The mowing deck hangs from four swinging arms, and at each one we need a bearing between arm and deck. That makes 1200 a year.

Measure from the arm's face, going toward the deck. The deck's hanger is a 6 mm steel plate whose near face is 3 mm away. Its eye is 16 mm round at the front; at the rear it is a slot 16.2 mm high. An M10 bolt comes through the arm, with a washer 20 mm across and a lock nut beyond the hanger. Tightening it must not pinch the hanger, which has to turn through 68 degrees and needs about a millimetre of freedom on each side.

Each point carries 200 N at rest and perhaps 1.2 kN on rough ground. Nobody will grease it, and grass juice, grit and water reach it.

The bolt has to be tight while the hanger stays free, so the bearing is a sleeve clamped between arm and washer, and the hanger turns on it.

The body is 8 mm long for a 6 mm plate. A flange 2 mm thick stands against the arm, so the hanger has 1 mm free on each side. The flange is 24 mm across and stops the plate from rubbing on the arm; the washer does the same at the other end. The body is 15.9 mm in diameter, 0.1 under the round eye, and the bore is 10.2 mm for the bolt. The hanger is painted, and 0.05 mm of paint on the eye's wall would use up that 0.1, so eyes and slots must be masked first.

Phosphor bronze runs against steel without grease and doesn't rust fast to it. In the round eye the pressure at 1.2 kN is 1200 / (15.9 x 6) = 13 MPa, low for a slow swing. The rear slot is flat where it bears, so the sleeve touches it only along a line: by Hertz's formula that is about 330 MPa at rest and 800 MPa at 1.2 kN, enough to dent both metals on rough ground. The rear sleeves and slots will wear first, and must be checked for play every season. The sleeve is turned complete from bar, with a 0.5 mm chamfer that leads it into the eye. When worn it is replaced, not the deck; but a new sleeve doesn't cure a worn rear slot, which must be welded up and filed back to 16.2 mm high.

The model, in CadQuery:

```python
"""Deck sleeve."""

import cadquery as cq

LEAD = 0.5  # lead-in chamfer
SPACER_BORE = 10.2
DECK_SLEEVE_L = 8
DECK_SLEEVE_FLANGE = (24, 2)
DECK_SLEEVE_D = 15.9

flange_d, flange_t = DECK_SLEEVE_FLANGE
end = flange_t + DECK_SLEEVE_L

result = (
    cq.Workplane("XY")
    .circle(DECK_SLEEVE_D / 2)
    .extrude(end)
    .faces(">Z")
    .edges()
    .chamfer(LEAD)
    .union(cq.Workplane("XY").circle(flange_d / 2).extrude(flange_t))
    .cut(cq.Workplane("XY").circle(SPACER_BORE / 2).extrude(end))
)
```
